Two of these close round a thin carbon tube and fix it to plates or to other clamped parts. One shape is to serve a drone's hub, motor mounts, legs and camera, so 365 are wanted a year.

Requirements, from the tube's axis:

- The tube is 25 mm across with a 1 mm wall, and must not be crushed.
- The plates bear on a flat face 15 mm from the axis.
- Two M3 screws pass right through, 16 mm to either side. Each pulls 900 N, and that pull must reach the tube.
- A 3 mm coiled spring pin, 28 mm long, crosses the tube midway between the screws and ends in both halves. A skidding foot puts 9.8 N m about the tube on each clamp.
- At the motor end the tube stops 5 mm beyond the clamp's middle, so the clamp may be 10 mm long at most.
- Outdoor use; keep it light.

With so many in each aircraft, the half has to be a plain block that a mill finishes quickly: 40 mm wide, 8 mm long, with a half-round bore.

The block starts 0.5 mm from the tube's axis. Two halves therefore leave a 1 mm gap, and the screws squeeze the tube and not each other. Their 1,800 N spreads over 25 × 7.4 mm, which is 9.7 MPa on the carbon.

Behind the tube 2.5 mm of metal remains. The pin reaches 1.5 mm into each half. At 9.8 N m it presses there with about 370 N on 4.5 mm², or 82 MPa, which 7075-T6 carries easily.

The screw holes are 3.4 mm. They leave 1.8 mm towards the bore and 2.3 mm at the outside. The profile's edges are rounded to 0.6 mm, so that no sharp corner bites into the tube's surface beside the gap. That rounding only runs along the tube, and the half-round edges at the bore's two ends press on the carbon too. Left sharp, they would bite into it, so the whole outline of each end is broken by 0.3 mm. Bore and flat face each keep 7.4 mm of their length.

CAD program (build123d, mm):

```python
"""Clamp half."""

from build123d import *

BOOM_D = 25
M3_CLEAR = 3.4
CLAMP_W, CLAMP_T, CLAMP_BACK, CLAMP_GAP, CLAMP_SCREWS, CLAMP_EDGE = 40, 8, 15, 1, 32, 0.6
PIN_D = 3
EDGE_BREAK = 0.3


def clamp_holes(stations):
    return [(x, side * CLAMP_SCREWS / 2) for x in stations for side in (-1, 1)]


hole = M3_CLEAR

with BuildPart() as clamp:
    with BuildSketch(Plane.YZ) as profile:
        with Locations((0, CLAMP_GAP / 2)):
            Rectangle(CLAMP_W, CLAMP_BACK - CLAMP_GAP / 2, align=(Align.CENTER, Align.MIN))
        Circle(BOOM_D / 2, mode=Mode.SUBTRACT)
        fillet(profile.vertices(), CLAMP_EDGE)
    extrude(amount=CLAMP_T / 2, both=True)
    # round the outline of both ends, so that the bore's half-round edges don't bite into the tube
    for end in (0, -1):
        chamfer(clamp.edges().group_by(Axis.X)[end], EDGE_BREAK)
    with Locations(*clamp_holes([0])):
        Hole(hole / 2)
    Hole(PIN_D / 2)

result = clamp.part
```
